- 20,000 a year are needed of this piece, the last guide for a 0.4 mm brass tube electrode above the work in a spark-erosion drill.
- It sits in a steel body. Datum: the seat's inner shoulder. The seat is 2.60 mm H7 and runs 4.0 mm to the body's end face, where the piece must lie flush. The shoulder's corner has a 0.2 mm radius.
- The tube arrives through a 1.8 mm passage in the shoulder, perhaps along its wall, and must not snag.
- Play round the tube: 0.01 mm at most once fitted. No play in the seat.
- The tube turns at up to 1,000 rpm, slides both ways and presses sideways with 1 N. Jammed, it pushes outwards with 10 N.
- The tube is live, at about 100 V; the body must not be.
- Surroundings: sparks, deionised water, eroded debris, and 100 N sideways knocks on the body's end.

A live tube rubbing in dirty water calls for a hard insulator, so this is zirconia, pressed and sintered. The bore is then sized with diamond and polished, and the outside ground true to it.

At 2.615 mm the outside is 0.015 over the seat. The press fit centres the insert and must hold the 10 N, because the shoulder gives no support outwards. The leading 0.6 mm tapers to 2.2 mm to clear the corner radius.

The mouth is 1.9 mm, wider than the passage, so no ledge faces the tube. A 30 degree cone all the way would leave a land of only 1 mm. A short 90 degree cone down to 1.4 mm comes first, and the land is 1.67 mm long.

The bore is 0.407 mm, with about 0.001 allowed for closing in the seat. A 120 degree exit cone sets the land's edge 0.23 mm behind the face. The knock is to be tested.

The model, in OpenSCAD:

```openscad
// Tip insert.

$fn = 96;

PASSAGE_D = 1.8;  // keeps the live electrode clear of the steel
SEAT_D = 2.6;  // the seat in the body, bored to H7
INSERT_D = SEAT_D + 0.015;  // press fit, ground true to the bore: the seat centres it without play
TIP_INSERT_L = 4;
LEAD_D = 2.2;  // taper on the end that goes in first, clears the seat's corner
LEAD_L = 0.6;
EDGE_BREAK = 0.05;  // against chipping
ELECTRODE_D = 0.4;
BORE_D = ELECTRODE_D + 0.007;  // the press fit closes it by 0.001, to 0.005 to 0.008 of play
MOUTH_ANGLE = 90;
TIP_MOUTH_D = PASSAGE_D + 0.1;  // no ledge faces the electrode
FUNNEL_D = 1.4;
FUNNEL_ANGLE = 30;
EXIT_D = 1.2;
EXIT_ANGLE = 120;

// Length of a cone between two diameters, from its included angle.
function cone_length(wide, narrow, angle) = (wide - narrow) / 2 / tan(angle / 2);

// The points of a half section, from its diameters and heights.
function radii(outline) = [for (p = outline) [p[0] / 2, p[1]]];

// The inside of an insert that stands on its mouth, from the exit down.
function electrode_way(length, mouth_d, bore_d = BORE_D) =
    let (
        funnel_from = cone_length(mouth_d, FUNNEL_D, MOUTH_ANGLE),
        land_from = funnel_from + cone_length(FUNNEL_D, bore_d, FUNNEL_ANGLE),
        land_to = length - cone_length(EXIT_D, bore_d, EXIT_ANGLE)
    )
    [[EXIT_D, length], [bore_d, land_to], [bore_d, land_from], [FUNNEL_D, funnel_from], [mouth_d, 0]];

outside = [
    [LEAD_D, 0],
    [INSERT_D, LEAD_L],
    [INSERT_D, TIP_INSERT_L - EDGE_BREAK],
    [INSERT_D - 2 * EDGE_BREAK, TIP_INSERT_L]
];

module insert() {
    rotate_extrude()
        polygon(radii(concat(outside, electrode_way(TIP_INSERT_L, TIP_MOUTH_D))));
}

insert();
```
